When a folding deck chair is open, a prop with an arm on each side holds its back up, and this is the left arm of that prop. It turns on a pivot at the back rail, where an 8 mm sleeve enters 13.6 mm from the inner face and meets an M6 bolt from outside with a 6 mm square neck, 4 mm long; 482 mm along the arm from that pivot, the prop's only cross bar enters the inner face with a round-ended tenon of 31.8 x 13.8 x 16 mm, its long side along the arm. The arm carries about 600 N in compression with a 110 kg sitter, users lift the prop by hand at every change of setting, and 1,500 left arms a year go outdoors.

Compression asks little of this piece. In acacia 21 mm thick and 40 mm deep, it would buckle sideways only at about 16 kN, taking a stiffness of 12 GPa. The joints set the size instead: the depth leaves 13 mm of wood on each side of the 14 mm mortise, and the thickness leaves 4.5 mm behind it. The arm runs 30 mm past the pivot and 43 mm past the bar's centre, so neither hole is near an end.

Because one bar alone ties the arms together, glue is backed by a countersunk 3.5 mm screw. It enters through the arm's edge, 8 mm from the inner face, which is the middle of the tenon's length. Its hole is 3.5 mm wide as far as the arm's middle, then 2.6 mm to a depth of 31 mm.

A square seat of 6.2 mm in the outer face keeps the bolt from turning. The outline, mortise and pivot hole are routed and drilled, and the crowned ends and eased edges suit the hand.

The part in CadQuery (millimetres):

```python
"""Left prop arm."""

from math import sqrt
import cadquery as cq

RAIL_T = 21
ARM_D = 40
ARM_ENDS = (-30, 525)
CROWN_R, CORNER_R, EDGE_R = 55, 3, 2
PROP_BAR_AT = 482
MORTISE_W, MORTISE_T, MORTISE_DEPTH = 32, 14, 16.5  # a round-ended slot
NECK_L, NECK_R, NECK_SEAT = 4, 1.5, 6.2
PIVOT_HOLE = 8.3
SCREW_D = 3.5
SCREW_HEAD = 7
SCREW_AT = 8
PILOT_D, PILOT_DEPTH = 2.6, 31

crown_rise = CROWN_R - sqrt(CROWN_R**2 - (ARM_D / 2) ** 2)
left, right = ARM_ENDS

top = cq.Workplane("XY")
side = cq.Workplane("XZ", origin=(PROP_BAR_AT, -ARM_D / 2, -SCREW_AT))

neck = (
    cq.Workplane("XY", origin=(0, 0, -RAIL_T))
    .rect(NECK_SEAT, NECK_SEAT)
    .extrude(NECK_L)
    .edges("|Z")
    .fillet(NECK_R)
)

arm = (
    cq.Workplane("XY")
    .moveTo(left + crown_rise, -ARM_D / 2)
    .threePointArc((left, 0), (left + crown_rise, ARM_D / 2))  # crowned ends
    .lineTo(right - crown_rise, ARM_D / 2)
    .threePointArc((right, 0), (right - crown_rise, -ARM_D / 2))
    .close()
    .extrude(-RAIL_T)
    .edges("|Z")
    .fillet(CORNER_R)
    .faces("|Z")
    .edges()
    .fillet(EDGE_R)
    .copyWorkplane(top)
    .pushPoints([(PROP_BAR_AT, 0)])
    .slot2D(MORTISE_W, MORTISE_T)
    .cutBlind(-MORTISE_DEPTH)
    .copyWorkplane(top)
    .pushPoints([(0, 0)])
    .hole(PIVOT_HOLE, RAIL_T - NECK_L)
    .cut(neck)
    .copyWorkplane(side)
    .pushPoints([(0, 0)])
    .hole(PILOT_D, PILOT_DEPTH)
    .copyWorkplane(side)
    .pushPoints([(0, 0)])
    .cskHole(SCREW_D, SCREW_HEAD, 90, ARM_D / 2)
)

result = arm
```
